A robot serves beer with a flat plastic fork, 12.7 mm thick and 48 mm wide at its butt. This part joins the fork to the robot's flange. Datum: the flange's face on its axis, X forward; the fork lies in the plane Z0.

The flange is 40 mm across and stands 13 mm proud of a 64 mm gear housing, which doesn't turn with it. Twelve M3 screw heads, 5.5 mm across, stand 3 mm out of the housing's face on a 57 mm circle. It has a 20 mm recess 6 mm deep, four M5 threads 8 mm deep on 31.5 mm at 45° to the fork's plane, and a 5 mm dowel at Y15.75 that stands out 4 mm. The fork's butt has one M5 thread on the axis, 21 mm deep.

A full cup, about 0.3 kg, hangs 86 mm ahead, and the fork must not twist or droop. Beer gets everywhere, so it must wipe clean. A fork has to be changeable at the bar. 800 a year.

The load is small: 0.3 × 9.81 × 0.086 = 0.25 N m. Position matters more, so the part is turned from 6061-T6, with the flange's seat in the same chucking as the body, and anodised black against beer.

A 40 mm bore, 8 mm deep, slips over the flange and centres on it, 5 mm short of the gear housing's face and 2 mm short of the screw heads there. The fork's butt stands in a slot 13 mm wide and 8 mm deep. The slot's sides stop it twisting, and one M5 screw from behind draws it against the floor. That screw's head lies in the flange's recess, so fork and adapter are joined first and then go on together with four M5 screws.

Those heads sit in 11 mm counterbores that break into the slot, but stay 0.5 mm clear of the fork. The dowel hole is reamed through the slot's floor. Beside the slot the face drops 4 mm in a rounded cove, which a cloth can follow. Left open, the counterbores would break it: each goes 6 mm below the face, and beer would stay in the 1.25 mm gap round its screw head. So each head gets a soft cap of food-grade silicone, 11.5 mm across, with an 8.5 mm hollow, 5 mm deep, for the head and a flat 5 mm from its axis, which presses on the fork 4.8 mm away. Its 1.5 mm wall is squeezed into the 1.25 mm gap, which keeps beer out and the cap from dropping into a cup. The counterbore also cuts the cove, where a cap only 6 mm high would leave a notch up to 4 mm deep beside the fork. The cap's top therefore follows face and cove, from 6 mm high at its outer side to 10 mm at the fork. It is hooked out with a pick when a fork is changed. All four caps are alike, so one mould makes the 3200 a year. The program draws the adapter alone: the caps still have to be modelled, and until they are made and fitted the counterbores don't wipe clean.

CAD program (FreeCAD, mm):

```python
"""Tool adapter."""

import math
import FreeCAD as App
import Part
from FreeCAD import Vector

LEAD_IN = 0.5
PIN_SLIP = 0.03
CLEAR = {2.5: 2.9, 3: 3.4, 4: 4.5, 5: 5.5, 8: 9}
FLANGE_D = 40
FLANGE_PCD = 31.5
HOLDER_HUB_D = 52
HOLDER_HUB = (-8, 15)
HOLDER_GRIP = 5
HOLDER_FACE, HOLDER_COVE, HOLDER_LAND = 11, 4.76, 0.5
HOLDER_BUTT, HOLDER_SLOT, HOLDER_SCREW_HOLE = 7, 13, 6
FOUR = range(45, 360, 90)
FRONT = Vector(1, 0, 0)


def ring(x, pcd, angles):
    return [Vector(x, pcd / 2 * math.cos(math.radians(a)), pcd / 2 * math.sin(math.radians(a))) for a in angles]


def stepped(steps, way=1):
    """Steps (diameter, from, to) as an outline with a lead-in at each edge that stands out; way is -1 in a bore."""
    points = []
    for k, (d, start, end) in enumerate(steps):
        r, lead = d / 2, math.copysign(LEAD_IN, end - start)
        points += [(r - way * LEAD_IN, start), (r, start + lead)] if k == 0 or way * (d - steps[k - 1][0]) > 0 else [(r, start)]
        points += [(r, end - lead), (r - way * LEAD_IN, end)] if k == len(steps) - 1 or way * (d - steps[k + 1][0]) > 0 else [(r, end)]
    return points


def half_section(outside, inside):
    points = [Vector(x, 0, r) for r, x in outside + inside[::-1]]
    return Part.Face(Part.makePolygon(points + points[:1]))


def hole_form(kind, place, d, depth):
    """What the tools leave of one hole."""
    r = d / 2
    form = Part.makeCylinder(r, depth, place, -FRONT)
    if kind == "ream":
        form = form.fuse(Part.makeCone(r + LEAD_IN, r, LEAD_IN, place, -FRONT))
    return form


def cutters():
    """The solids that a list of machined features takes away."""
    width = HOLDER_HUB_D + 8
    solids = [Part.makeBox(HOLDER_HUB[1] - HOLDER_BUTT, width, HOLDER_SLOT, Vector(HOLDER_BUTT, -width / 2, -HOLDER_SLOT / 2))]
    screws = ring(HOLDER_HUB[1], FLANGE_PCD, FOUR)
    solids += [hole_form("drill", p, CLEAR[5], HOLDER_HUB[1]) for p in screws]
    # round each screw head the counterbore leaves 1.25 mm for the wall of a silicone cap
    solids += [hole_form("flat", p, 11, HOLDER_HUB[1] - HOLDER_GRIP) for p in screws]
    solids += [hole_form("ream", p, 5 + PIN_SLIP, HOLDER_BUTT) for p in ring(HOLDER_BUTT, FLANGE_PCD, [0])]
    return solids


def make_tool_adapter():
    outside = stepped([(HOLDER_HUB_D, *HOLDER_HUB)])
    inside = stepped([(FLANGE_D, HOLDER_HUB[0], 0), (HOLDER_SCREW_HOLE, 0, HOLDER_HUB[1])], -1)
    adapter = half_section(outside, inside).revolve(Vector(0, 0, 0), FRONT, 360)
    land = HOLDER_SLOT / 2 + HOLDER_LAND
    for way in (-1, 1):
        low = min(way * land, way * HOLDER_HUB_D)
        side = Part.makeBox(HOLDER_HUB_D - HOLDER_FACE, 2 * HOLDER_HUB_D, HOLDER_HUB_D - land, Vector(HOLDER_FACE, -HOLDER_HUB_D, low))
        cove = [e for e in side.Edges if e.CenterOfMass.distanceToPoint(Vector(HOLDER_FACE, 0, way * land)) < 1e-4]
        adapter = adapter.cut(side.makeFillet(HOLDER_COVE, cove))
    for solid in cutters():
        adapter = adapter.cut(solid)
    return adapter.removeSplitter()


result = make_tool_adapter()
Part.show(result)
```
